The first gear stage of a toy car needs its driving half. It sits on a small motor's shaft and turns a 48-tooth wheel once for every 48 turns. Datum: the motor's front face, on its axis.

- Shaft: plain steel, 2 mm, 10 mm long. 8,900 rpm at 0.64 N mm; 12,000 rpm free; 2.5 N mm stalled.
- Wheel: acetal, module 0.5, 20 degrees, straight teeth 1.5 mm wide, 24.5 mm across its tips. Its axis crosses at right angles, 14.35 mm from the shaft's axis and 12.5 mm from the datum.
- With the shaft turning clockwise, seen from its tip, the wheel's near edge must move away from the motor.
- A wooden plate with a 6.35 mm hole is slipped over it after fitting, and ends 3.3 mm from the datum.
- Thrust: about 3 N stalled. Runs dry.
- 50,000 a year, pressed on in a jig.

One tooth per turn means a single start, with a lead of 1.57 mm. The wheel's required direction makes the thread right-handed.

The 6.35 mm hole limits the diameter, and 6 mm passes it. That leaves 0.85 mm of wall between thread root and bore. The thread gaps are 0.25 mm wider than half the lead, since the wheel's straight teeth cross the helix at a slight angle.

The wheel's axis lies 2.5 mm beyond the shaft's end. So the worm is 12 mm long: half sits on the shaft and half carries the thread on past the mesh.

It is moulded in nylon, which runs dry against acetal. The 2.05 mm bore grips by three crush ribs, 3 mm long, ending at mid-length where the shaft ends. They hold about 75 N mm by estimate, far above the stalled 2.5.

The part in CadQuery (millimetres):

```python
"""Worm. z = 0 is its end toward the motor, 4 mm from the datum; z runs away from the motor."""

import math
import cadquery as cq

BORE_D, BORE_DRAFT = 2.05, 0.6
CRUSH_RIBS, CRUSH_RIB_W, CRUSH_BORE_D = 3, 0.35, 1.9
GEAR_GRIP = 3
LEAD_IN = 0.3
MODULE, PRESSURE, TOOTH_ROOT_R = 0.5, 20, 0.15
WORM_D, WORM_L, WORM_BACKLASH = 6, 12, 0.25
WORM_LEAD = math.pi * MODULE  # one start; right-handed, so that a shaft turning clockwise, seen from its tip, moves the wheel's near edge away from the motor
CROSS_X = -0.5  # the wheel's axis; this and the next are places along the car, where the datum is at -13
WORM_X = -9  # the worm's end toward the motor


def bore(bottom, top, blind=False, grip=None):
    """The room for a 2 mm shaft, with lead-ins at its open ends. grip: the ribs' from and to, if they don't run all along."""
    r = BORE_D / 2
    far = [(r, top)] if blind else [(r, top - LEAD_IN), (r + LEAD_IN, top)]
    start, end = grip or (bottom + LEAD_IN, far[0][1])
    mouth = [(r + (start - bottom - LEAD_IN) * math.tan(math.radians(BORE_DRAFT)), bottom + LEAD_IN)] if grip else []
    room = (
        cq.Workplane("XZ")
        .polyline([(0, bottom), (r + LEAD_IN, bottom), *mouth, (r, start), *far, (0, top)])
        .close()
        .revolve(360, (0, 0), (0, 1))
    )
    plane = cq.Workplane("XY", origin=(0, 0, start))
    ribs = (
        plane.polarArray(r, 90, 360, CRUSH_RIBS)
        .rect(r, CRUSH_RIB_W)
        .extrude(end - start)
        .cut(plane.circle(CRUSH_BORE_D / 2).extrude(end - start))
    )
    return room.cut(ribs)


tip, depth, slope = WORM_D / 2, 2.25 * MODULE, math.tan(math.radians(PRESSURE))
pitch, half = tip - MODULE, (WORM_LEAD / 2 + WORM_BACKLASH) / 2
first = (CROSS_X - WORM_X) % WORM_LEAD - 2 * WORM_LEAD

corners = [
    (r, side * (half + (r - pitch) * slope))
    for r, side in ((tip - depth, -1), (tip + 0.1, -1), (tip + 0.1, 1), (tip - depth, 1))
]
section = cq.Sketch().polygon([*corners, corners[0]]).vertices("<X").fillet(TOOTH_ROOT_R).reset()
helix = cq.Wire.makeHelix(WORM_LEAD, WORM_LEAD, pitch).Edges()[0]
path = cq.Wire.assembleEdges(
    [
        helix.moved(cq.Location((0, 0, first + turn * WORM_LEAD)))
        for turn in range(math.ceil((WORM_L - first) / WORM_LEAD) + 1)
    ]
)
groove = cq.Workplane("XZ", origin=(0, 0, first)).placeSketch(section).sweep(path, isFrenet=True)

worm = (
    cq.Workplane("XY")
    .circle(tip)
    .extrude(WORM_L)
    .cut(groove)
    .cut(bore(0, WORM_L, grip=(WORM_L / 2 - GEAR_GRIP, WORM_L / 2)))
)

result = worm
```
